- Keeps hands and mail in a drone's cargo bay away from the power board above it, which carries 44.4 V and up to 100 A.
- It lies against the underside of a metal deck. Datum: deck centre, x lengthwise, y across.
- Deck openings to cover: 84 x 90 mm at the centre; 100 x 100 mm at (±128, 0); 72 x 20 mm at (±72, ±76). Openings further out lie clear of the board.
- Four M3 studs come down at (±50, ±53), with nuts below.
- Screw heads to stay clear of: the nearest are at (±169, ±77) and (±17.5, ±103), up to 6 mm across.
- Only a hand's push loads it. It must not feed a fire, and every gram counts.
- 40 a year.

Polycarbonate insulates, is tough when thin and comes in a V0 flame-retardant grade. With only a hand's push to resist across openings of 100 mm, 0.5 mm sheet is enough. It is cut flat on a knife plotter, as a laser chars polycarbonate, and bonded to the deck, and the four stud nuts clamp it as well.

A plain rectangle over all the openings would run under the screw heads near (169, 77). The outline is therefore a cross. A 376 x 120 mm strip overlaps the end openings by 10 mm all round. A 228 x 180 mm middle overlaps the narrow openings by 6 mm at their ends and 4 mm at their outer edges. It stops 10 mm short of the heads at y = 103.

Four 3.2 mm holes pass the studs. The corners are rounded to 3 mm.

The model, in build123d:

```python
"""Deck guard."""

from build123d import *

M3_CLEAR = 3.2
CORNER_R = 3
LINER_T = 0.5
DECK_GUARD = ((376, 120), (228, 180))  # keeps hands and mail from the power board and its leads
POWER_HOLES = (50, 53)
CUT = Mode.SUBTRACT


def four(x, y):
    return [(x, y), (-x, y), (-x, -y), (x, -y)]


def holes(places, d):
    with Locations(*places):
        Circle(d / 2, mode=CUT)


with BuildPart() as p:
    with BuildSketch() as sketch:
        for length, width in DECK_GUARD:
            Rectangle(length, width)
        fillet(sketch.vertices(), CORNER_R)
        holes(four(*POWER_HOLES), M3_CLEAR)
    extrude(amount=LINER_T)

result = p.part
```
